This is the rear wall of a small flying camera carriage. It carries a servo, a position sensor, a circuit board and the rear ends of four roller axles. Origin on the roll axis at mid-carriage: x across, y rearward, z up.

- Axles seat at y 25, M3 screws, at x ±29.5, z 63.2 and x ±64.7, z 84.9; the upper pair adjusts by 0.25 mm.
- Servo: fitted from behind, case 40.2 x 20.2 mm centred at x 33.2, z 109.3, four M3 screws on 48 x 10 mm.
- Sensor: 9.5 mm threaded bush at x -21.8, z 117.4, adjustable by 0.2 mm to set a gear mesh.
- Board: pressed-in posts for 4.2 mm holes at x 0.5, z 87 and 129.
- The front half's deck has its underside at z 140.1. M3 screws come down through it at x ±50.3, y 18 and need threads here.

Keep a 55 mm radius clear for the camera. Loads at 3 g: 60 N per axle end. Yearly need: 400.

Nearly every interface lies in one upright plane, so laser cutting sets all their positions in a single operation. I use 5052-H32 sheet, 1.9 mm thick, and bend its top forward into a flange that lies under the front half's deck. Clinch nuts in the flange take the top screws, so no spanner is needed inside.

The servo's window is 40.8 x 20.8 mm, 0.3 mm clear all round, and its screw holes are 3.2 mm. The lightening window below is cut off level, which leaves a 4.7 mm web under the servo.

The sensor's hole is 10 mm for its 9.5 mm bush. That gives about 0.24 mm of movement to set the mesh before the nut is tightened. The upper axle holes are 3.6 mm for the same kind of adjustment; the lower ones, at 3.1 mm, locate.

The foot follows a radius of 58.8 mm, outside the camera's space. On the side away from the servo there is room for more openings, which save mass.

CAD program (CadQuery, mm):

```python
"""Rear carriage plate."""

from math import atan2, cos, degrees, hypot, radians, sin
import cadquery as cq

THICK = 1.9
BEND_R = 2
M3_CLEAR = 3.4
CLINCH_HOLE = 4.2
M3_CLOSE = 3.2
TOP_Z = 142
TOP_SCREW = (50.3, 18)
LEG_Y = 25
CARRIAGE_HALF = 55
LEG_BEND_Y = LEG_Y - BEND_R
LEG_LAP_Y = 13
LEG_PORT_X, LEG_PORT_DROP, LEG_PORT_D = 44, 5.6, 10
INNER_AXLE_HOLE, OUTER_AXLE_HOLE, POT_HOLE = 3.1, 3.6, 10  # the wide ones set the cradle's play and the sensor's mesh
LEG_CORNER, LEG_FOOT, LEG_ARCH_R = (74, 82), (31, 50), 58.8
LEG_VENT, VENT_W = ((45.3, 97.3), (39.7, 118)), 4.4
LEG_WING, WING_CROWN = [(59, 78.5, 2), (24, 78.5, 3), (3, 100.3, 1.8)], (99.6, 19)
SERVO_WING_END = (9, 1.8)  # the wing under the roll servo is cut off level
LEG_GUSSET = [(53, 75, 2), (35.5, 75, 2), (40.5, 66, 3)]
LEG_ARC_R, LEG_ARC_HALF, LEG_ARC_W, LEG_SPARE_X, LEG_SPARE_Z = 71.5, 17, 5.5, 53.5, (74, 130.5)
REAR_EYE, REAR_EYE_W = ((-54.5, 101), (-54, 105)), 10.5
TRACK_OUT, TRACK_IN = 99.5, 77
ROLLER_GROOVE_D = 14.5
OUTER_ANGLE, INNER_ANGLE = 37.3, 25
SERVO_MID = 10
SERVO_HOLES = (48, 10)
SERVO_WINDOW = (40.8, 20.8)
MODULE = 0.7
SECTOR_TEETH = 283
PINION_TEETH = 36
PINION_ANGLE = 12
SENSOR_TEETH = 58
SENSOR_ANGLE = -10.5
BOARD_AT = (0.5, 108)
BOARD_HOLE_X = 21


def polar(radius, angle):
    """A point at an angle from the top, positive toward +x."""
    return radius * sin(radians(angle)), radius * cos(radians(angle))


def mirrored(points):
    return [(-p[0], *p[1:]) for p in points]


def leg_plane():
    """The inner face of the leg, with x across and y up."""
    return cq.Workplane("XZ", origin=(0, LEG_Y, 0))


def outline(*corners):
    """A sheet through corners (x, y, fillet, point on the arc to the next corner); the last two may be left off."""
    path = leg_plane().moveTo(*corners[0][:2])
    for a, b in zip(corners, corners[1:] + corners[:1]):
        path = path.threePointArc(a[3], b[:2]) if len(a) > 3 else path.lineTo(*b[:2])
    sheet = path.close().extrude(-THICK)
    for corner in corners:
        if len(corner) > 2 and corner[2]:
            at = (corner[0], LEG_Y + THICK / 2, corner[1])
            sheet = sheet.edges(cq.selectors.NearestToPointSelector(at)).fillet(corner[2])
    return sheet


def slot(a, b, width):
    return (
        leg_plane()
        .center((a[0] + b[0]) / 2, (a[1] + b[1]) / 2)
        .slot2D(hypot(b[0] - a[0], b[1] - a[1]) + width, width, degrees(atan2(b[1] - a[1], b[0] - a[0])))
        .extrude(-THICK)
    )


OUTER_ROLLERS = [polar(TRACK_OUT + ROLLER_GROOVE_D / 2, side * OUTER_ANGLE) for side in (-1, 1)]
INNER_ROLLERS = [polar(TRACK_IN - ROLLER_GROOVE_D / 2, side * INNER_ANGLE) for side in (-1, 1)]
PINION_AT = polar(MODULE * (SECTOR_TEETH + PINION_TEETH) / 2 + 0.05, PINION_ANGLE)
SENSOR_AT = polar(MODULE * (SECTOR_TEETH + SENSOR_TEETH) / 2 + 0.05, SENSOR_ANGLE)
LUG_HOLES = [(SERVO_MID + i * SERVO_HOLES[0] / 2, j * SERVO_HOLES[1] / 2) for i in (-1, 1) for j in (-1, 1)]
ROLL_LUGS = [(PINION_AT[0] + x, PINION_AT[1] + y) for x, y in LUG_HOLES]
BOARD_POSTS = [(BOARD_AT[0], BOARD_AT[1] + side * BOARD_HOLE_X) for side in (-1, 1)]


def carriage_leg(bend_z):
    leg = outline(
        (CARRIAGE_HALF, bend_z),
        (*LEG_CORNER, 7),
        (*LEG_FOOT, 11, (0, LEG_ARCH_R)),
        (-LEG_FOOT[0], LEG_FOOT[1], 11),
        (-LEG_CORNER[0], LEG_CORNER[1], 7),
        (-CARRIAGE_HALF, bend_z),
    )

    r_in, r_out = LEG_ARC_R - LEG_ARC_W / 2, LEG_ARC_R + LEG_ARC_W / 2
    arc_slot = (
        leg_plane()
        .moveTo(*polar(r_out, -LEG_ARC_HALF))
        .threePointArc(polar(r_out, 0), polar(r_out, LEG_ARC_HALF))
        .tangentArcPoint(polar(r_in, LEG_ARC_HALF), relative=False)
        .threePointArc(polar(r_in, 0), polar(r_in, -LEG_ARC_HALF))
        .tangentArcPoint(polar(r_out, -LEG_ARC_HALF), relative=False)
        .close()
        .extrude(-THICK)
    )
    leg = leg.cut(arc_slot).cut(outline(*LEG_GUSSET)).cut(outline(*mirrored(LEG_GUSSET)))

    # the roll servo takes the rear leg's right side
    a, b, c = mirrored(LEG_WING)
    leg = leg.cut(outline(a, b, (*c, polar(WING_CROWN[0], -WING_CROWN[1]))))
    leg = leg.cut(slot(*mirrored(LEG_VENT), VENT_W))
    leg = leg.cut(slot(*REAR_EYE, REAR_EYE_W))

    crown = polar(*WING_CROWN)
    servo_wing = outline(
        *LEG_WING[:2],
        (SERVO_WING_END[0], crown[1], SERVO_WING_END[1]),
        (*crown, 0, polar(WING_CROWN[0], 1.5 * WING_CROWN[1])),
    )
    servo_window = (
        cq.Workplane("XZ", origin=(PINION_AT[0] + SERVO_MID, LEG_Y, PINION_AT[1]))
        .rect(*SERVO_WINDOW)
        .extrude(-THICK)
        .edges("|Y")
        .fillet(1)
    )
    leg = leg.cut(servo_wing).cut(servo_window)

    spares = [(-LEG_SPARE_X, LEG_SPARE_Z[0]), (LEG_SPARE_X, LEG_SPARE_Z[0]), (-LEG_SPARE_X, LEG_SPARE_Z[1])]
    for points, diameter in (
        (spares, M3_CLEAR),
        ([(-LEG_PORT_X, bend_z - LEG_PORT_DROP)], LEG_PORT_D),
        (OUTER_ROLLERS, OUTER_AXLE_HOLE),
        (INNER_ROLLERS, INNER_AXLE_HOLE),
        (ROLL_LUGS, M3_CLOSE),
        ([SENSOR_AT], POT_HOLE),
        (BOARD_POSTS, CLINCH_HOLE),
    ):
        leg = leg.pushPoints(points).hole(diameter)
    return leg


def carriage_plate(top):
    """The rear leg, with its flange bent inward at the top."""
    bend_z = top - THICK - BEND_R
    outer = BEND_R + THICK
    mid = sin(radians(45))
    lap = (  # lies under the front plate's deck
        cq.Workplane("YZ")
        .moveTo(LEG_LAP_Y, top)
        .lineTo(LEG_BEND_Y, top)
        .threePointArc((LEG_BEND_Y + outer * mid, bend_z + outer * mid), (LEG_BEND_Y + outer, bend_z))
        .lineTo(LEG_Y, bend_z)
        .threePointArc((LEG_BEND_Y + BEND_R * mid, bend_z + BEND_R * mid), (LEG_BEND_Y, top - THICK))
        .lineTo(LEG_LAP_Y, top - THICK)
        .close()
        .extrude(CARRIAGE_HALF, both=True)
        .edges("|Z")
        .fillet(2)
        .copyWorkplane(cq.Workplane("XY", origin=(0, 0, top)))
        .pushPoints([(side * TOP_SCREW[0], TOP_SCREW[1]) for side in (-1, 1)])
        .hole(CLINCH_HOLE)
    )
    return lap.union(carriage_leg(bend_z))


result = carriage_plate(TOP_Z - THICK)
```
